Carries a track's plastic drive sprocket on its shaft.

- Datum: the inboard end. The hub fills 96 mm between a sleeve and the shaft's collar, which clamp it.
- Shaft: 29.97 mm, with an 8 x 7 x 70 mm key that stands 3 mm proud.
- Sprocket: 80 mm wide, 50.1 mm bore, flush with the outboard end.
- Five M8 x 100 screws on a 90 mm circle come from outboard, through a 4.76 mm ring and steel bushes in the sprocket, and end in the hub.
- Mud ports through the sprocket begin at 120 mm diameter and must stay open.
- Torque: 160 N m peak, both ways.
- Wet soil. 60 a year.

The sprocket takes 80 of the 96 mm, so the remaining 16 mm becomes a flange at the inboard end. The screws reach 100 - 80 - 4.76 = 15.2 mm into it, nearly two diameters of thread, and no nuts are needed behind.

The flange is 112 mm across. That leaves 7 mm of steel outside each thread and stays 4 mm clear of the mud ports all round.

At 160 N m the key pushes with 160 / 0.015 = 10.7 kN. Over 3 mm of height and 62 mm of straight length that is 57 MPa, easy for C45. The barrel is 50 mm, so 6.7 mm of wall remains over the 3.3 mm deep keyway.

The hub is turned from bar, with bore, barrel and flange face true to each other. The keyway is broached right through, and the five holes are drilled and tapped. Zinc plating protects it in wet soil.

The model, in CadQuery:

```python
"""Sprocket hub."""

import cadquery as cq

EDGE = 0.5  # lead-in on turned ends
TRACK_X = 344
WHEEL_W = 80
HUB_D = 50
HUB_FLANGE_D = 112
HUB_FLANGE_T = 16
HUB_PCD = 90
HUB_SCREWS = 5
SEAT_D = 30
KEY = (8, 7)
KEY_DEPTH = 4
HUB_X, HUB_END = TRACK_X - WHEEL_W / 2 - HUB_FLANGE_T, TRACK_X + WHEEL_W / 2

HUB_KEYWAY = KEY[1] - KEY_DEPTH + 0.3

length = HUB_END - HUB_X
part = (
    cq.Workplane("XY")
    .circle(HUB_FLANGE_D / 2)
    .extrude(HUB_FLANGE_T)
    .faces(">Z")
    .workplane()
    .circle(HUB_D / 2)
    .extrude(length - HUB_FLANGE_T)
    .faces(">Z")
    .workplane()
    .hole(SEAT_D)
)
part = part.faces(">Z").edges().chamfer(1)
part = part.edges(cq.selectors.RadiusNthSelector(-1)).chamfer(1)
part = part.faces("<Z").edges(cq.selectors.RadiusNthSelector(0)).chamfer(EDGE)

keyway = cq.Workplane("XY").box(
    SEAT_D / 2 + HUB_KEYWAY, KEY[0], length, centered=(False, True, False)
)

result = (
    part.faces(">Z")
    .workplane()
    .polarArray(HUB_PCD / 2, 180, 360, HUB_SCREWS)
    .hole(8)
    .cut(keyway)
)
```
